- Gives a knob its 20 clicks a turn and holds the rotor down.
- Datum: shaft axis, board top (z = 0).
- Rotor: 20 radial ridges from radius 3.7 to 4.45 mm, crests at z 2.9, floor between them at z 2.5, flanks of 35°. At rest, grooves lie on the x axis.
- Rotor hub through the middle: 4.5 mm across.
- Fixed above: two pads with undersides at z 3.3, 1.2 mm wide, from y ±2.5 outward, each with a 0.7 mm peg at y ±3.5.
- Room: 9.5 mm across, roof at z 3.6.
- Torque wanted: 3 to 10 mN·m. Contacts under the rotor lift it with 0.4 N, which must be overcome in the grooves too.
- 10,000 turns, greased, damp air.
- 500,000 a year.

Only 0.7 mm lies between the crests and the roof, so a flat spring suits better than a coil. It is a ring of 301 stainless strip, 0.08 mm thick and 9.1 mm across, which resists damp without plating.

The ring is held at its two wide sides, on the pegs. From 1 mm either side of the middle its wings bend down by 8° and narrow to 1.15 mm, where each carries a pressed bump. Two opposite bumps drop into grooves together and load the rotor evenly. I estimate 0.34 N each in a groove, 0.7 N together against the 0.4 N lift, and between 4 and 5 mN·m a click; both need testing.

The bumps span radii from 3.4 to 4.55 mm, wider than the ridges at both ends, so no cut edge scrapes the plastic. Their inside radius of 0.32 mm is four thicknesses, which hard strip bears. The window is 5 mm between its flats and clears the hub by 0.25 mm a side; its corners are rounded at 0.8 mm.

The part in CadQuery (millimetres):

```python
"""Detent spring."""

from math import cos, radians, sin, sqrt, tan
import cadquery as cq

BODY_L = 12
FLANGE_Z = 4.2
PEG_HOLE = 0.72
SPRING_T, SPRING_R, SPRING_D, SPRING_Z, SPRING_PEG_Y = 0.08, 0.32, 9.1, 3.3, 3.5
WINDOW_L = 6.8
WINDOW_W = 5
WINDOW_R = 0.8
WING_X, WING_R, WING_ANGLE, BUMP_H, BUMP_SLOPE = 1, 0.7, 8, 0.5, 40


def spring_sheet(t):
    """Strip with the bumps' fold along x, bent down on both sides of the pads."""
    r, slope, z = SPRING_R + SPRING_T / 2, radians(BUMP_SLOPE), SPRING_Z - SPRING_T / 2
    point = BUMP_H + r / cos(slope) - r
    wing = radians(WING_ANGLE)
    end = z - (BODY_L / 2 - WING_X) * tan(wing)

    bend = WING_R * tan(wing / 2)
    path = (
        cq.Workplane("XZ")
        .moveTo(0, z)
        .lineTo(WING_X - bend, z)
        .tangentArcPoint(
            (WING_X + bend * cos(wing), z - bend * sin(wing)), relative=False
        )
        .lineTo(BODY_L / 2, end)
    )

    # Upper side from -y to +y, then the lower side back
    shoulder_y = point / tan(slope) + r * tan(slope / 2)
    profile = cq.Workplane("YZ").moveTo(-BODY_L / 2, z - t / 2)
    for side in (1, -1):
        offset = side * t / 2
        shoulder_r, tip_r = r + offset, r - offset
        y1, z1 = shoulder_y - shoulder_r * sin(slope), z - r + shoulder_r * cos(slope)
        y2, z2 = tip_r * sin(slope), z - BUMP_H + r - tip_r * cos(slope)
        profile = (
            profile.lineTo(-side * BODY_L / 2, z + offset)
            .lineTo(-side * shoulder_y, z + offset)
            .tangentArcPoint((-side * y1, z1), relative=False)
            .lineTo(-side * y2, z2)
            .tangentArcPoint((side * y2, z2), relative=False)
            .lineTo(side * y1, z1)
            .tangentArcPoint((side * shoulder_y, z + offset), relative=False)
            .lineTo(side * BODY_L / 2, z + offset)
        )
    return profile.close().sweep(path).mirror("YZ", union=True)


def spring_plan(height):
    corner_x = sqrt(WINDOW_L**2 - WINDOW_W**2) / 2
    window = (
        cq.Workplane("XY")
        .moveTo(-corner_x, -WINDOW_W / 2)
        .lineTo(corner_x, -WINDOW_W / 2)
        .threePointArc((WINDOW_L / 2, 0), (corner_x, WINDOW_W / 2))
        .lineTo(-corner_x, WINDOW_W / 2)
        .threePointArc((-WINDOW_L / 2, 0), (-corner_x, -WINDOW_W / 2))
        .close()
        .extrude(height)
        .edges("|Z")
        .fillet(WINDOW_R)
    )
    return (
        cq.Workplane("XY")
        .circle(SPRING_D / 2)
        .pushPoints([(0, -SPRING_PEG_Y), (0, SPRING_PEG_Y)])
        .circle(PEG_HOLE / 2)
        .extrude(height)
        .cut(window)
    )


result = spring_plan(FLANGE_Z).intersect(spring_sheet(SPRING_T))
```
